- Toothed ring that lets a toy's foot roller turn forward only.
- Datum: the roller's axis, and the inner face of the carrier wall beside it.
- It sits on the roller's 4.03 mm hub, against a shoulder 2.4 mm from the wall, and must turn with the roller. The roller floats 0.25 mm each way.
- Pawl: steel, 1 mm thick, free to float between the wall and 1.3 mm from it. It pivots 5.3 mm behind and 3.5 mm above the axis, and drops in by its own weight. Its nose works at a radius of 3.7 mm; its eye comes within 4.55 mm of the axis.
- The tyre is 11 mm in diameter. No more than 2 mm of travel may be lost before it locks.
- Load: 1.7 N at the tyre.
- Dry, some table dust. 200 a year.

Lost travel sets the number of teeth. With 18, one pitch at the tyre is π x 11/18 = 1.9 mm, just inside the limit.

The tips lie at a radius of 4.2 mm, 0.35 mm clear of the pawl's eye, and the roots at 3.6 mm, just below the nose. Each tooth has one radial face that locks and a long slope that lifts the pawl as the roller runs forward. A small land keeps the tip from being a knife edge.

The locking force is 1.7 x 5.5/3.7 = 2.5 N. C45 takes that easily and resists wear from the pawl. A flat profile is quickest by laser; the bore is then reamed to 4 mm, because a cut edge isn't true enough for a press fit with 0.03 mm of interference.

The ring is 2 mm thick, twice the pawl. Pawl and teeth then overlap by at least 0.35 mm wherever the two float.

The part in build123d (millimetres):

```python
"""Roller ratchet, on the roller's axis; x points to the rear and y up.
z = 0 is the face toward the carrier wall, 0.4 mm from it with the roller midway in its float."""

import math
from build123d import *

ROLLER_HUB_D = 4
RATCHET_R = 4.2
RATCHET_ROOT = 3.6
RATCHET_T = 2
ROLLER_TEETH = 18
PAWL_BITE = 75


def polar(r, angle, centre=(0, 0)):
    return centre[0] + r * math.cos(math.radians(angle)), centre[1] + r * math.sin(math.radians(angle))


def saw_teeth(teeth):
    """A ratchet whose steep faces look clockwise."""
    pitch = 360 / teeth
    with BuildSketch() as s:
        Polygon(*[polar(r, PAWL_BITE + pitch * k + a) for k in range(teeth) for r, a in ((RATCHET_ROOT, 0), (RATCHET_R, 0), (RATCHET_R, 2.5))], align=None)
    return s.sketch


teeth = saw_teeth(ROLLER_TEETH)
with BuildPart() as p:
    extrude(teeth, RATCHET_T)
    Hole(ROLLER_HUB_D / 2)

result = p.part
```
